This arm joins the handle of a hand winch to its drive shaft. Distances along the shaft run outward from the arm's inner face at the hub.

- Shaft end: 14.8 mm across, two flats 8.8 mm apart. An M12 nut, 19 mm across flats, clamps the arm onto a clip whose ears stand 24 mm apart beside it.
- Grip bolt: M10, parallel to the shaft at 156 mm, with a 12.5 mm shoulder on the arm's outer face. Its thread reaches 18 mm back toward the winch.
- The arm turns full circle past a bolt end that stands 4.4 mm out, 77.7 mm from the shaft, and past a trailer plate whose edge is 1 mm inward of the datum. The grip bolt must clear that plate by 10 mm.
- Nothing may reach beyond 175 mm from the shaft.
- Hand force 200 N, about 50 mm outside the arm.
- Outdoors; 50,000 a year.

A straight bar would hit the bolt end, and the grip's thread would strike the plate. So the arm steps outward by 23.5 mm, which gives the thread 12.5 mm of clearance. The step starts far enough out to leave the hub flat for about 20 mm from the axis, room for a socket on the nut. It slopes at 40° with 14 mm inside radii, which 6 mm S355 bends without trouble.

The section is 22 × 6 mm, so it passes between the ears with 1 mm each side. I turn the hub hole so that its 9 mm flats lie along the arm, which leaves 6.5 mm of steel on either side. Bending there is 31,200 / 451 = 69 MPa. The hand also twists the arm, from 76.5 mm outside the middle of the hub's thickness: in the full section beside the nut that makes 15,300 / 220 = 70 MPa of shear, as hard on the steel as 120 MPa of tension and about a third of its 355 MPa yield. The flats themselves carry about 240 MPa.

The arm is blanked, then one die presses the offset and coins the edges to a 1 mm round for the hand. The ends are trimmed 17 mm beyond the hole centres, so the tip sweeps 173 mm. Both holes are pierced last, so the bending cannot shift them. Black paint finishes it.

The part in FreeCAD (millimetres):

```python
"""Crank arm. Z = 0 is the hub's outer face, and +Z points inward, toward the winch."""

from math import radians, sqrt, tan

import FreeCAD as App
import Part
from FreeCAD import Vector

CRANK_FLATS = 9
CRANK_SEAT_D = 15
CRANK_R = 156
ARM_W, ARM_T, ARM_END, ARM_END_R, ARM_EDGE_R = 22, 6, 17, 13, 1
ARM_OFFSET, ARM_KNEE, ARM_SLOPE, ARM_BEND_R = 23.5, 27, 40, 14
PIN_HOLE_D = 10.2


def double_d(diameter, flats, depth):
    rod = Part.makeCylinder(diameter / 2, 2 * depth, Vector(0, 0, -depth))
    slab = Part.makeBox(flats, 2 * diameter, 2 * depth, Vector(-flats / 2, -diameter, -depth))
    return rod.common(slab)


def arm_blank(length, depth):
    """The arm seen on its face, with so much between its two holes."""
    seat = double_d(CRANK_SEAT_D, CRANK_FLATS, depth)
    pin_hole = Part.makeCylinder(PIN_HOLE_D / 2, 2 * depth, Vector(0, length, -depth))

    # The sides stop where they meet the round ends
    x = ARM_W / 2
    shoulder = ARM_END - ARM_END_R + sqrt(ARM_END_R**2 - x**2)
    a = Vector(x, -shoulder, -depth)
    b = Vector(x, length + shoulder, -depth)
    c = Vector(-x, length + shoulder, -depth)
    d = Vector(-x, -shoulder, -depth)
    outline = Part.Wire(
        [
            Part.LineSegment(a, b).toShape(),
            Part.Arc(b, Vector(0, length + ARM_END, -depth), c).toShape(),
            Part.LineSegment(c, d).toShape(),
            Part.Arc(d, Vector(0, -ARM_END, -depth), a).toShape(),
        ]
    )
    blank = Part.Face(outline).extrude(Vector(0, 0, 2 * depth))
    corners = [e for e in blank.Edges if e.BoundBox.ZLength > depth]
    blank = blank.makeFillet(ARM_T / 2, corners)
    return blank.cut(seat).cut(pin_hole)


def edges_across(shape, points):
    """The edges that have their middles at these points."""
    return [e for e in shape.Edges if any(e.CenterOfMass.distanceToPoint(p) < 0.001 for p in points)]


def cranked():
    """The arm's section, carried through both bends and past both ends."""
    elbow = ARM_KNEE + ARM_OFFSET / tan(radians(ARM_SLOPE))
    start, end = -2 * ARM_END, CRANK_R + 2 * ARM_END
    miter = ARM_T / 2 * tan(radians(ARM_SLOPE / 2))

    knee_top = Vector(0, ARM_KNEE + miter, ARM_T)
    knee_bottom = Vector(0, ARM_KNEE - miter, 0)
    elbow_top = Vector(0, elbow + miter, ARM_T - ARM_OFFSET)
    elbow_bottom = Vector(0, elbow - miter, -ARM_OFFSET)
    profile = Part.makePolygon(
        [
            Vector(0, start, ARM_T),
            knee_top,
            elbow_top,
            Vector(0, end, ARM_T - ARM_OFFSET),
            Vector(0, end, -ARM_OFFSET),
            elbow_bottom,
            knee_bottom,
            Vector(0, start, 0),
            Vector(0, start, ARM_T),
        ]
    )
    profile.translate(Vector(-ARM_W / 2, 0, 0))
    bar = Part.Face(profile).extrude(Vector(ARM_W, 0, 0))

    # Outsides of the bends, then insides
    bar = bar.makeFillet(ARM_BEND_R + ARM_T, edges_across(bar, [knee_top, elbow_bottom]))
    bar = bar.makeFillet(ARM_BEND_R, edges_across(bar, [knee_bottom, elbow_top]))

    # Edges that run along the arm
    long_edges = [e for e in bar.Edges if e.BoundBox.XLength < 1 and e.BoundBox.YLength > 1]
    return bar.makeFillet(ARM_EDGE_R, long_edges)


arm = cranked().common(arm_blank(CRANK_R, 2 * ARM_OFFSET)).removeSplitter()

result = arm
Part.show(result)
```
